When a fitter lays a 5.3 kg filter into a stainless tray, something must stop it endwise. Two stops stand at each end of the filter, 210 mm either side of the tray's centre line, with 1 mm of play to the filter's end face. The filter's underside lies 6 mm above the tray's floor, and it is 86 mm high. Behind the two stops at one end, cable mounts begin about 21 mm from the stop's face. At worst the filter's full weight, 52 N, leans on one pair. One of the four also carries the tray's M4 earthing stud, 30 mm above the floor and pointing away from the filter. That makes 2400 stops a year.

A small angle does this, laser cut and folded from 1.5 mm 304 and spot welded to the floor.

Its back faces the filter. The foot turns away from it and is 18 mm long, so it needs no room under the filter and stays short of the cable mounts.

The upright is 45 mm high and overlaps the filter by 39 mm, enough to catch it while it is still tilted. With 26 N at the very top, the 30 mm wide root sees 26 × 45 / 11.25 = 104 MPa, about half of yield. The top corners are rounded to 4 mm so that they don't catch the filter or a hand.

Every guide gets the 4 mm hole for the clinch stud, though only one uses it. One part number is worth more than three saved holes.

The model, in CadQuery:

```python
"""Filter guide."""

import cadquery as cq

MEDIUM = 1.5
GUIDE_W = 30
GUIDE_H = 45
GUIDE_FOOT = 18
BOND_H = 30

width = GUIDE_W
foot = GUIDE_FOOT
height = GUIDE_H
hole_h = BOND_H
hole_d = 4

piece = (
    cq.Workplane("XZ")
    .moveTo(-foot, 0)
    .lineTo(-2 * MEDIUM, 0)
    .tangentArcPoint((0, 2 * MEDIUM), relative=False)
    .lineTo(0, height)
    .lineTo(-MEDIUM, height)
    .lineTo(-MEDIUM, 2 * MEDIUM)
    .tangentArcPoint((-2 * MEDIUM, MEDIUM), relative=False)
    .lineTo(-foot, MEDIUM)
    .close()
    .extrude(width / 2, both=True)
    .edges("|X")
    .edges(">Z")
    .fillet(4)
    .faces(">X")
    .workplane(origin=(0, 0, hole_h))
    .hole(hole_d)
)

result = piece
```
